Inside a play ball sits a battery module, and you have its frame. Heights are in mm from the ball's centre along the module's axis. It holds three AAA cells in series, 10.5 x 44.5 at most. Contact plates are 0.3 thick and 8.2 high: four single ones, and one joining two cells 11.2 apart. At each cell, plates, spring and pip take 6.0.

Above, a cap of 34.6 bore ends at 60.6. It clamps a 33.6 circuit board, underside at 63.2, by two 2.2 screws from below at (±11,-6). Leads must reach that board at (±5.6,13.4) and (±4.6,-14), and two more run from it at (±7.6,-11.9) to the lower board. Below, a 27.6 board with a 7.8 centre hole has its top at 2.8 and two 2.2 screws at (±10,0). A cup covers everything, inside diameter 30.2 at 60.0 and 29.0 at -1.1, held by one captive M2.5 x 10 screw on the axis, opened often. The screw's head bears at -2.5, and a clip on its neck, 4.5 across and 0.3 thick, lies inside on the cup's floor. Kicks and 75 cm falls are normal. 100,000 a year; slides cost extra.

Three cells fit the cup best as a triangle, so a thin web, 26 mm wide and 1.4 mm thick, runs along the axis with two cells on one face and one on the other. The mould parts through that web and opens across the axis. It forms cradles, end walls and contact slots without slides. Only the holes along the axis need one slide.

The end walls stand 50.3 mm apart: 44.3 mm for a usual cell and 6.0 mm for its contacts. The spring takes up the longest cells.

The head is 34.3 mm across, to enter the cap. Rails on it carry the upper board, and it has forks for the screws and notches for the leads. At the other end two posts hold the lower board. A 7.4 mm boss passes through that board's hole and takes a brass insert, because the cover's screw is opened often. Polycarbonate is chosen for the kicks.

The two paired cells lie opposite ways, and a cell put in backwards is charged by the other two, and can leak or burst. So a plus and a minus stand 0.3 mm proud of the web in each cell's cradle, 10 mm in from the end walls, where no spring hides them: plus is toward the head for the cells at x = 5.6 and x = 0, and toward the foot for the one at x = -5.6. The insert's hole is cored to 3.2 mm, which gives the knurl of a 3.5 mm insert 0.15 mm a side to hold by; 3.42 mm would leave it only 0.04 mm. Check the 3.2 mm against the insert maker's size. The two posts are sized for polycarbonate, where a 2.2 mm thread-forming screw wants a hole of 0.85 x 2.2 = 1.87 mm in a post of 2.5 x 2.2 = 5.5 mm; with the 1.75 mm and 4.6 mm that suit ABS, the posts may crack.

The model, in CadQuery:

```python
"""Module body. Lies along y, which is the height from the ball's centre; a place given as (x, y) across the axis is at x and z = -y here. Two cells go in from -z and one from +z."""

import math
import cadquery as cq

DRAFT = 1.0
LEAST_DRAFT = 0.6
SIDES = (1, -1)  # the two signs, for mirrored features and for the web's two faces
BOARD_PILOT, BOARD_CLEAR, BOARD_BOSS = 1.87, 2.4, 5.5  # for 2.2 mm thread-forming screws in polycarbonate
CONTACT_T = 0.3
PIP_H = 0.9
CELL_SPRING_FITTED = 4.5
CONTACT_ROOM = 2 * CONTACT_T + PIP_H + CELL_SPRING_FITTED
CAPTIVE_L = 10.0
CAPTIVE_CLEAR = 2.7
CLIP_D = 4.5
CLIP_T = 0.3
INSERT_D, INSERT_L, INSERT_REACH = 3.5, 4.0, CAPTIVE_L + 0.3  # heat-set insert M2.5, and its far end from the screw's head
INSERT_HOLE = 3.2  # the knurl bites 0.15 a side
CAP_BORE = 34.6
CAP_SCREWS = [(11, -6), (-11, -6)]
EMITTER_BOARD_Z = 63.2
SIDE_FEED = [(7.6, -11.9), (-7.6, -11.9)]  # pads, on the upper board, of the two leads to the lower board
AAA_L = 44.3
AAA_AT = [(5.6, 7.0), (-5.6, 7.0), (0, -8.9)]  # all three lie close under the cover, which keeps them in their cradles
AAA_PLATE = 8.2
CARRIER_TOP, CARRIER_WALL, CARRIER_END, WEB_X = 60.2, 1.6, -1.1, 13.0
CARRIER_FLAT = CAP_BORE / 2 - 0.7  # keeps the gate mark off the cap
CARRIER_FOOT = CARRIER_TOP - AAA_L - CONTACT_ROOM
COVER_WALL = 1.4
COVER_BOSS = 7.4
COVER_END = CARRIER_END - COVER_WALL
SIDE_BOARD_TOP = 2.8
SIDE_SCREWS = [(10, 0), (-10, 0)]


def tan(degrees):
    return math.tan(math.radians(degrees))


def prism(x0, y0, x1, y1, z0, z1, draft):
    """The rectangle at z0, drawn to z1; it narrows on the way by the draft."""
    width, height = abs(x1 - x0), abs(y1 - y0)
    narrowing = 2 * abs(z1 - z0) * tan(draft)
    return (
        cq.Workplane("XY", origin=((x0 + x1) / 2, (y0 + y1) / 2, z0))
        .rect(width, height)
        .workplane(offset=z1 - z0)
        .rect(width - narrowing, height - narrowing)
        .loft(ruled=True)
    )


def wing(x0, y0, x1, y1, z):
    """A drafted rib or wall that stands on the web's middle plane and reaches z."""
    return prism(x0, y0, x1, y1, 0, z, 0.55)


def round_bar(d, y0, y1, x=0):
    """A round bar or hole of diameter d along y."""
    return cq.Workplane("XZ", origin=(x, y0, 0)).circle(d / 2).extrude(y0 - y1)


def fork_slot(x, y, mouth, width):
    """A slot for a screw or pin at (x, y), open and drafted toward y = mouth."""
    half = width / 2
    flare = half + (mouth - y) * tan(DRAFT)
    points = [(x - half, y - half), (x + half, y - half), (x + flare, mouth), (x - flare, mouth)]
    return cq.Sketch().polygon(points + points[:1]).vertices("<Y").fillet(half - 0.1).reset()


top, foot = CARRIER_TOP, CARRIER_FOOT
carrier = cq.Workplane("XY", origin=(0, (top + foot) / 2, 0)).box(2 * WEB_X, top - foot + 1, 1.4)
for s in SIDES:
    rails = [(x - 2.6, x + 2.6) for x, _ in CAP_SCREWS] if s > 0 else [(-0.8, 0.8)]
    head = wing(-18, top, CARRIER_FLAT, top + CARRIER_WALL, s * 18)
    for x0, x1 in rails:
        head = head.union(wing(x0, top + 0.5, x1, EMITTER_BOARD_Z, s * 18))
    carrier = carrier.union(head.intersect(round_bar(CAP_BORE - 0.3, 0, 70)))
for x, z in ((15, -15), (6.2, 13)):
    carrier = carrier.union(wing(-x, foot - CARRIER_WALL, x, foot, z).intersect(round_bar(28.6, 0, 70)))

# bosses for the cover's screw, with its clip and insert, and for the lower board
carrier = carrier.union(round_bar(COVER_BOSS, CARRIER_END, foot - 1))
for x, _ in SIDE_SCREWS:
    carrier = carrier.union(round_bar(BOARD_BOSS, SIDE_BOARD_TOP, foot, x))
floor = COVER_END + INSERT_REACH
for d, y in (
    (CLIP_D + 0.3, CARRIER_END + CLIP_T + 0.1),
    (INSERT_D + 0.3, floor - INSERT_L),
    (INSERT_HOLE, floor),
    (CAPTIVE_CLEAR, floor + 0.7),
):
    carrier = carrier.cut(round_bar(d, CARRIER_END, y))
for x, _ in SIDE_SCREWS:
    carrier = carrier.cut(round_bar(BOARD_PILOT, SIDE_BOARD_TOP, foot - 1.1, x))

# cradles for the cells
for x, z in ((0, -3.6), (11.7, -6.5), (-11.7, -6.5), (6.1, 9), (-6.1, 9)):
    carrier = carrier.union(wing(x - 0.65, foot + 6, x + 0.65, top - 6, z))
for x, y in AAA_AT:
    carrier = carrier.union(wing(x - 0.6, foot + 6, x + 0.6, top - 6, math.copysign(abs(y) - 5.3, -y)))

# polarity marks, 0.3 proud of the web; the pair's lie outboard, so that none shows through a clear web in the single cell's cradle
low, high = foot + 10, top - 10  # clear of the springs
for x, z, plus, minus in ((8.6, -1, high, low), (-8.6, -1, low, high), (3, 1, high, low)):
    for y in (plus, minus):
        carrier = carrier.union(wing(x - 1.5, y - 0.4, x + 1.5, y + 0.4, z))
    carrier = carrier.union(wing(x - 0.4, plus - 1.5, x + 0.4, plus + 1.5, z))

# slots for the contacts; the two that lie side by side share their middle guide
half = AAA_PLATE / 2
carrier = carrier.union(wing(-1, top + 0.5, 1, top - 1.6, -AAA_AT[0][1] - 1.5))
for wall, way in ((top, -1), (foot, 1)):
    for x, y in AAA_AT:
        for e in [x + s * half for s in SIDES if wall == top or not x or s * x > 0]:
            x0, x1 = e - (1.4 if e < x else 0.9), e + (1.4 if e > x else 0.9)
            guide = wing(x0, wall - way * 0.5, x1, wall + way * 1.6, math.copysign(abs(y) + 1.5, -y))
            carrier = carrier.union(guide)
    for x, y in AAA_AT:
        slot = prism(
            x - half - 0.1,
            wall,
            x + half + 0.1,
            wall + way * (CONTACT_T + 0.1),
            math.copysign(abs(y) - half, -y),
            math.copysign(15, -y),
            -LEAST_DRAFT,
        )
        carrier = carrier.cut(slot)

# forks for the cap's screws, and notches for the leads
for x, y in CAP_SCREWS:
    fork = cq.Workplane("XZ", origin=(0, top, 0)).placeSketch(fork_slot(x, -y, 20, BOARD_CLEAR)).extrude(-4)
    carrier = carrier.cut(fork)
notches = [(5.6, 1.2, -11.6), (-5.6, 1.2, -11.6), (0, 5, 13.3), *((s * 6.3, 2.1, -SIDE_FEED[0][1] - 1.2) for s in SIDES)]
for x, w, z in notches:
    carrier = carrier.cut(prism(x - w, top - 1, x + w, top + 4, z, math.copysign(20, z), -DRAFT))

result = carrier
```
